We need 50 a year of a carrier that holds a robot's 14.5 kg battery low between its front castors and lets it slide out forwards. With x forward from the wheel axle and heights from the floor, the battery is 260 long, 200 wide and 166 high, with its long edges and those of its rear end rounded to a 5 mm radius, its rear end at x 59 and its underside at 54; two 10 mm pins, 12 long, stand out of that end at y ±60 and 26 above its underside, and its front foot takes two M6 screws at x 327, y ±60. Above lies a 10 mm steel chassis plate, underside at 100, cut open over the battery right to the front, so its two front arms, each with a castor at (245, ±163), need tying together. The castors sweep a radius of 57 at 50 high and 52 at 60 high, and a steel skirt crosses the front at about x 343, its top edge at 53.5 in front of the battery.

This carrier is also a chassis member: the plate above is open at the front, and only something below the battery can join its two arms. I make it of 4 mm S235 steel, laser-cut, bent and welded to the plate and the skirt.

The floor's top is at 54 and its underside at 50. Walls rise at both sides and the back to the plate at 100. The inner faces stand 2 mm off the battery, at y ±102 and x 57, so it slides without jamming. The side walls' outer faces at ±106, with rounded lower bends, stay clear of the castors' sweep.

The back and side bends stop short of each other, which leaves the rear corners open and lets the sheet fold without a corner weld.

Two 10.5 holes in the back take the battery's pins, so only its front needs screws. Those go into two M6 threads in the floor, four turns each. That is enough. The pins hold the rear end sideways and down; the screws hold the front and keep the battery from sliding out, as the walls stand too far off to help. Even a forward knock of 5 g is only 14.5 × 49 = 711 N, or about 18 N/mm² of shear in the two screws.

CAD program (build123d, mm):

```python
"""Battery tub. Welded under the chassis plate and to the skirt, it ties the front castors together; the battery's pins go into its back."""

import math
from types import SimpleNamespace as Sizes
from build123d import *

BASE_SIDE, BASE_CORNER_X, BASE_NOSE_X, BASE_CORNER_R, BASE_CROWN_R = 240, 324, 366, 100, 600
SKIRT_INSET = 12
SKIRT_T = 2
CHASSIS_Z = 100
CHASSIS_T = 10
CHASSIS_TOP = CHASSIS_Z + CHASSIS_T
TUB_Z = 50
TUB_T = 4
TUB_R = 5
TUB_PLAY = 2
BATTERY_PIN = 10
BATTERY_PIN_Y = 60
BATTERY_PIN_Z = 26
FLOOR_Z = 268
FLOOR_T = 4
FLOOR_TOP = FLOOR_Z + FLOOR_T
BOXES = {
    "Battery": Sizes(at=(189, 0), z=TUB_Z + TUB_T, l=260, w=200, h=166, m=6, ports=(7, 1)),
    "Wheel drive": Sizes(at=(-165, 0), z=CHASSIS_TOP, l=160, w=80, h=75, m=4, ports=(5, 3)),
    "Base controller": Sizes(at=(-165, -82), z=CHASSIS_TOP, l=160, w=80, h=80, m=4, ports=(5, 3)),
    "Power box": Sizes(at=(-165, 82), z=CHASSIS_TOP, l=160, w=80, h=110, m=4, ports=(5, 3)),
    "Arm controller": Sizes(at=(-143, 0), z=FLOOR_TOP, l=240, w=320, h=230, m=4, ports=(17, 2)),
    "Vision computer": Sizes(at=(254, 0), z=FLOOR_TOP, l=150, w=250, h=90, m=4, ports=(13, 2)),
}
BATTERY = BOXES["Battery"]
BOX_FOOT = 16
CUT = Mode.SUBTRACT


def sin(degrees):
    return math.sin(math.radians(degrees))


def tan(degrees):
    return math.tan(math.radians(degrees))


def corners(dx, dy, x=0, y=0):
    return [(x + i * dx / 2, y + j * dy / 2) for i in (-1, 1) for j in (-1, 1)]


def at_height(points, z):
    return [Pos(x, y, z) for x, y in points]


def rod(d, z0, z1, mode=Mode.ADD):
    with Locations((0, 0, (z0 + z1) / 2)):
        Cylinder(d / 2, abs(z1 - z0), mode=mode)


def drill(places, d, depth):
    """Plain holes, each going down its place's own z."""
    with Locations(*places):
        rod(d, 0, -depth, CUT)


def shape(points, plane=Plane.XY):
    """A face through corners (x, y) or (x, y, radius)."""
    path = []
    for before, here, after in zip([points[-1], *points], points, [*points[1:], points[0]]):
        p, r = Vector(*here[:2]), here[2] if len(here) > 2 else 0
        u, v = (Vector(*before[:2]) - p).normalized(), (Vector(*after[:2]) - p).normalized()
        half = u.get_angle(v) / 2
        path.append((p + u * (r / tan(half)), p + (u + v).normalized() * (r / sin(half) - r), p + v * (r / tan(half))) if r else (p, None, p))
    edges = []
    for (start, middle, end), following in zip(path, [*path[1:], path[0]]):
        if middle is not None:
            edges.append(Edge.make_three_point_arc(start, middle, end))
        if (following[0] - end).length > 1e-6:
            edges.append(Edge.make_line(end, following[0]))
    face = Face(Wire(edges))
    return plane.location * (face if face.normal_at().Z > 0 else -face)


def shifted(points, by, closed=False):
    """A polyline moved to its left."""
    ps, out = [Vector(*p[:2]) for p in points], []
    for k, p in enumerate(ps):
        ways = [(b - a).normalized() for a, b, there in ((ps[k - 1], p, closed or k), (p, ps[(k + 1) % len(ps)], closed or k < len(ps) - 1)) if there]
        u, v = ways[0], ways[-1]
        q = p + Vector(-u.Y - v.Y, u.X + v.X) * (by / (1 + u.dot(v)))
        out.append((q.X, q.Y))
    return out


def folded(points, t, r, plane=Plane.XY):
    """The section of bent sheet: its outside runs anticlockwise through the points; r is the inside radius, unless a point gives its own."""
    radii = [0, *[p[2] if len(p) > 2 else r for p in points[1:-1]], 0]
    outside = [(*p[:2], q and q + t) for p, q in zip(points, radii)]
    inside = [(*p, q) for p, q in zip(shifted(points, t), radii)]
    return shape(outside + inside[::-1], plane)


def base_corners(inset):
    """The base's plan, anticlockwise from the front right corner, with the radius at each corner."""
    x, y, nose = BASE_CORNER_X, BASE_SIDE, BASE_NOSE_X
    points = shifted([(x, -y), (nose, 0), (x, y), (-x, y), (-nose, 0), (-x, -y)], inset, closed=True)
    return [(*p, (BASE_CROWN_R if abs(p[1]) < 1 else BASE_CORNER_R) - inset) for p in points]


def base_plan(inset, z=0):
    return shape(base_corners(inset), Plane.XY.offset(z))


def box_screws(box, at=None):
    """In the feet at both ends; the battery has two pins in place of its inner foot."""
    return corners(box.l + BOX_FOOT, 0.6 * box.w, *(at or box.at))[2 if box is BATTERY else 0:]


TUB_BACK, TUB_SIDE = BATTERY.at[0] - BATTERY.l / 2 - TUB_PLAY, BATTERY.w / 2 + TUB_PLAY  # its inner faces


def battery_pins(x, z):
    return [Pos(x, side * BATTERY_PIN_Y, z + BATTERY_PIN_Z) * Rot(0, -90, 0) for side in (-1, 1)]


side, back, bend = TUB_SIDE + TUB_T, TUB_BACK - TUB_T, TUB_T + TUB_R
start, end = back + bend + TUB_T, box_screws(BATTERY)[0][0]
with BuildPart() as part:
    extrude(folded([(-side, CHASSIS_Z), (-side, TUB_Z), (side, TUB_Z), (side, CHASSIS_Z)], TUB_T, TUB_R, Plane.YZ.offset(start)), end - start, dir=(1, 0, 0))
    extrude(folded([(back, CHASSIS_Z), (back, TUB_Z), (BASE_NOSE_X, TUB_Z)], TUB_T, TUB_R, Plane.XZ), side - bend - TUB_T, both=True)
    extrude(base_plan(SKIRT_INSET + SKIRT_T + 0.1), CHASSIS_Z, mode=Mode.INTERSECT)
    drill(battery_pins(back, BATTERY.z), BATTERY_PIN + 0.5, TUB_T)
    drill(at_height(box_screws(BATTERY), BATTERY.z), BATTERY.m, TUB_T)

result = part.part
```
